The battery bay of an off-road vehicle is open underneath and needs a cover against stones, stubble and mud that still lets water out. The frame above is 985 mm long and 1,060 wide. Counting from its rear end and its centre line, M6 threads face down at 80, 490 and 900 mm, in rows 213 and 510 mm to each side. The frame tubes drain through 5 mm holes at 20 and 965 mm, on the centre line and 361 mm to each side, and at 170 and 810 mm, 510 to each side. The cover carries no batteries, but it scrapes over ground and is taken off by hand for cleaning; ten a year.

A cover of this size gets heavy fast: in 3 mm steel it would be about 24 kg, in 5052 aluminium 8. As it has to come off by hand, I take the aluminium, and keep the 3 mm because it will be scraped.

It is one flat laser-cut sheet, 985 x 1,048 mm, set in 6 mm from the frame on each side, with corners rounded to 10. Twelve screw holes of 9 mm allow for the scatter of a welded frame.

Water leaves through sixteen 12 mm holes. Ten of them lie under the tubes' own drains, which the sheet would otherwise shut; at 12 mm they still line up if the frame is a little out. The other six, at 170 and 810 mm, empty the bay itself. Edges are chamfered by 0.4 mm on both faces, since people carry the plate by them.

The part in build123d (millimetres):

```python
"""Belly plate. X runs forward, with its zero 470 mm ahead of the frame's rear end; Y = 0 is the centre line. The face at Z = 3 lies against the frame."""

from itertools import pairwise
from math import cos, radians, sin, tan
from build123d import *

TUBE = 40
LIGHT = 30
PANEL_HOLE = 9
HALF = 530  # half the width over the frame
RAIL_Y, RAIL_Z, WAIST_Z = 213, 255, 620
TAIL_X, NOSE_X = -1100, 1120
BAY_X = (-450, 495)  # the two full-width cross members
DECK_Z = 960
DECK_X = (-860, 903)
SHELF_Z = 824
FLOOR_Z, RAIL_TOP, WAIST_TOP = RAIL_Z - TUBE / 2, RAIL_Z + TUBE / 2, WAIST_Z + TUBE / 2
RAIL_OUT = RAIL_Y + TUBE / 2
SILL_Y, EDGE_Y, ROOF_Z = HALF - TUBE / 2, HALF - LIGHT / 2, DECK_Z - LIGHT / 2
SKIN, DECK_T = 2, 3
EDGE_BREAK = 0.4  # the chamfer on cut edges that a hand meets
SLANT, SLANT_FOOT_X = 19, 514  # the front wall's lean, and its face at the top of the rails
GUARD = [(714, -465, 680), (958, -465, 680), (NOSE_X - TUBE / 2, -265, 400), (NOSE_X - TUBE / 2, -265, RAIL_TOP + 8)]
BLOCK_Z = 722
PIVOT_Z = 240
LUG_T = 6
ARM_TUBE = 50
ARM_Y = 450
SHELF_TOP = WAIST_TOP + SKIN
FUSE_BOX_X = 175
HOSE_ROW = (-780, -900)
X, Y, Z = Vector(1, 0, 0), Vector(0, 1, 0), Vector(0, 0, 1)
CUT = Mode.SUBTRACT
SIDES = (-1, 1)


def slant_x(z, behind=0):
    """The front wall's face at height z, or a plane so far behind it."""
    return SLANT_FOOT_X + (z - RAIL_TOP) * tan(radians(SLANT)) - behind / cos(radians(SLANT))


def seat(point, way):
    """A place whose Z points the given way: a screw's head lies on that side."""
    return Plane(point, z_dir=way).location


BLOCK = Pos(slant_x(BLOCK_Z), GUARD[0][1], BLOCK_Z) * Rot(0, SLANT, 0) * Rot(90, 0, 0)  # off the wall, up the wall, outboard
OUTRIGGER_Y = (HALF - TUBE + RAIL_OUT) / 2
POST_BEHIND = SKIN + LIGHT / 2
ROOF_BARS = (DECK_X[0] + LIGHT / 2, -703, -520, slant_x(DECK_Z - LIGHT, POST_BEHIND), DECK_X[1] - LIGHT / 2)
BELLY_ROW, TRAY_ROW, NOSE_ROW, NOSE_POST_ROW = (-390, 20, 430), (-340, 25, 390), (690, 1010), (330, 700)
TOP_ROW, SHELF_ROW, SILL_ROW, POST_ROW = (-602, -330, -40, 220, 560, 800, 860), (-1040, -590), (-410, -180), (425, 860)
STRIP_ROW = (-835, 885)
DECK_ROW = (-440, 440)
SKID_ROW = (550, 795, 1045)
NOSE_PLATE_ROW = (365, 515)
SILL_DRAINS = (-300, 340)
TAIL_ROW, TAIL_POST_ROW, BULKHEAD_ROW, FASCIA_ROW, WALL_ROW = (-300, 300), (430, 700), (330, 560), (550, 670), (330, 560)
FUSE_BOX_ROW, CABLE_SHELF_ROW, SWITCH_ROW = (FUSE_BOX_X - 45, FUSE_BOX_X + 95), (-230, 280), (400, 480)
WALL_WAY = Plane(BLOCK).x_dir
PANEL_SCREWS = {
    "belly": [seat((x, s * y, FLOOR_Z - DECK_T), -Z) for x in BELLY_ROW for y in (RAIL_Y, SILL_Y) for s in SIDES],
    **{name: [seat((x, s * (HALF + SKIN), z), s * Y) for x, z in [*((x, ROOF_Z) for x in TOP_ROW[:7 if s < 0 else 5]), *((x, SHELF_Z - LIGHT / 2) for x in SHELF_ROW),
                                                                  *((x, RAIL_Z + 3) for x in SILL_ROW), *((BAY_X[0], z) for z in POST_ROW)]] for name, s in (("right", -1), ("left", 1))},
    "scanner": [seat((x, HALF + SKIN + LUG_T, ROOF_Z), Y) for x in TOP_ROW[5:]],
    **{name: [seat((x, s * (RAIL_OUT + SKIN), z), s * Y) for x, z in [*((x, WAIST_Z) for x in NOSE_ROW), *((NOSE_X - TUBE / 2, z) for z in NOSE_POST_ROW)]] for name, s in (("nose right", -1), ("nose left", 1))},
    **{name: [seat((x, s * (RAIL_OUT + DECK_T), WAIST_Z), s * Y) for x in TRAY_ROW] for name, s in (("tray right", -1), ("tray left", 1))},
    "wall": [seat((slant_x(z), s * GUARD[0][1], z), WALL_WAY) for z in WALL_ROW for s in SIDES],
    "bulkhead": [seat((BAY_X[0] + TUBE / 2 + SKIN, s * SILL_Y, z), X) for z in BULKHEAD_ROW for s in SIDES],
    "fascia": [seat((NOSE_X + DECK_T, s * RAIL_Y, z), X) for z in FASCIA_ROW for s in SIDES],
    "tail": [*(seat((x - SKIN, y, z), -X) for x, z in ((DECK_X[0], ROOF_Z), (TAIL_X, SHELF_Z - LIGHT / 2)) for y in TAIL_ROW), *(seat((TAIL_X - SKIN, s * RAIL_Y, z), -X) for z in TAIL_POST_ROW for s in SIDES)],
    "deck": [Pos(x, y, DECK_Z + DECK_T) for x in ROOF_BARS for y in DECK_ROW],
    "strip": [Pos(x, s * EDGE_Y, DECK_Z + DECK_T) for x in STRIP_ROW for s in SIDES],
    "skid": [seat((x, s * RAIL_Y, FLOOR_Z - DECK_T), -Z) for x in SKID_ROW for s in SIDES],
    "nose plate": [seat((NOSE_X - TUBE - SKIN, s * RAIL_Y, z), -X) for z in NOSE_PLATE_ROW for s in SIDES],
    "shelf": [Pos(x, s * RAIL_Y, SHELF_TOP) for x in CABLE_SHELF_ROW for s in SIDES],
    "fuse box": [seat((x, HALF - LIGHT - 4, ROOF_Z), -Y) for x in FUSE_BOX_ROW],
    "winch switch": [seat((NOSE_X + 4, -RAIL_Y, z), X) for z in SWITCH_ROW],
    **{name: [seat((x, s * (ARM_Y - ARM_TUBE / 2 - SKIN), PIVOT_Z), -s * Y) for x in HOSE_ROW] for name, s in (("hose right", -1), ("hose left", 1))},
}


def rounded(points, closed=True):
    """Lines and arcs through corners (x, y) or (x, y, radius); in space (x, y, z, radius)."""
    spots = [Vector(*p[:3]) if len(p) > 3 else Vector(*p[:2]) for p in points]
    edges, ends = [], []
    for k, (p, at) in enumerate(zip(points, spots)):
        r = p[-1] if len(p) > 2 and (closed or 0 < k < len(points) - 1) else 0
        if r:
            a, b = (spots[k - 1] - at).normalized(), (spots[(k + 1) % len(spots)] - at).normalized()
            half = radians(a.get_angle(b)) / 2
            ends.append((at + a * (r / tan(half)), at + (a + b).normalized() * (r / sin(half) - r), at + b * (r / tan(half))))
        else:
            ends.append((at,))
    for here, there in pairwise(ends + ends[:closed]):
        edges += [Edge.make_three_point_arc(*here)] if len(here) > 1 else []
        edges += [Edge.make_line(here[-1], there[0])] if (here[-1] - there[0]).length > 1e-4 else []
    return Wire(edges)


def plate(points, lo, hi, plane=Plane.XY, mode=Mode.ADD):
    """An outline on a plane, extruded from lo to hi along the plane's normal."""
    with BuildSketch(plane.offset(lo)) as outline:
        add(Face(rounded(points)))
    extrude(outline.sketch, amount=hi - lo, dir=plane.z_dir, mode=mode)


def oblong(xs, ys, r=0):
    return [(xs[0], ys[0], r), (xs[1], ys[0], r), (xs[1], ys[1], r), (xs[0], ys[1], r)]


def span(size, middle=0):
    return middle - size / 2, middle + size / 2


def block(xs, ys, zs, r=0, along="z", mode=Mode.ADD):
    """A box between limits, with the edges along one axis rounded."""
    plane, a, b, (lo, hi) = {"z": (Plane.XY, xs, ys, zs), "x": (Plane.YZ, ys, zs, xs), "y": (Plane.XZ, xs, zs, (-ys[1], -ys[0]))}[along]
    plate(oblong(a, b, r), lo, hi, plane, mode)


def bores(places, d, depth):
    """A hole under each place."""
    add([p * Pos(0, 0, -depth) * Solid.make_cylinder(d / 2, depth) for p in places], mode=CUT)


def holes(points, d, way=Z, length=200):
    """A through hole at each point."""
    bores([seat(Vector(p) + way * (length / 2), way) for p in points], d, length)


def cut_edges(part, t):
    """The square edges on both faces of a sheet of thickness t."""
    normals = {}
    for face in part.faces():
        for edge in face.edges():
            normals.setdefault(edge, []).append(face.normal_at(edge @ 0.5))
    return [edge for edge, pair in normals.items() if pair[0].dot(pair[-1]) < 0.5 and abs(edge.length - t) > 0.01]


as_cut = False

with BuildPart() as belly:
    block((BAY_X[0] - TUBE / 2, BAY_X[1] + TUBE / 2), span(2 * HALF - 12), (0, DECK_T), 10)
    holes([(p.position.X, p.position.Y) for p in PANEL_SCREWS["belly"]], PANEL_HOLE)
    holes([(x, s * OUTRIGGER_Y) for x in SILL_DRAINS + BAY_X for s in (0, *SIDES)] + [(x, s * SILL_Y) for x in SILL_DRAINS for s in SIDES], 12)  # drains, of the bay and of the tubes
    if not as_cut:
        chamfer(cut_edges(belly.part, DECK_T), EDGE_BREAK)

result = belly.part
```
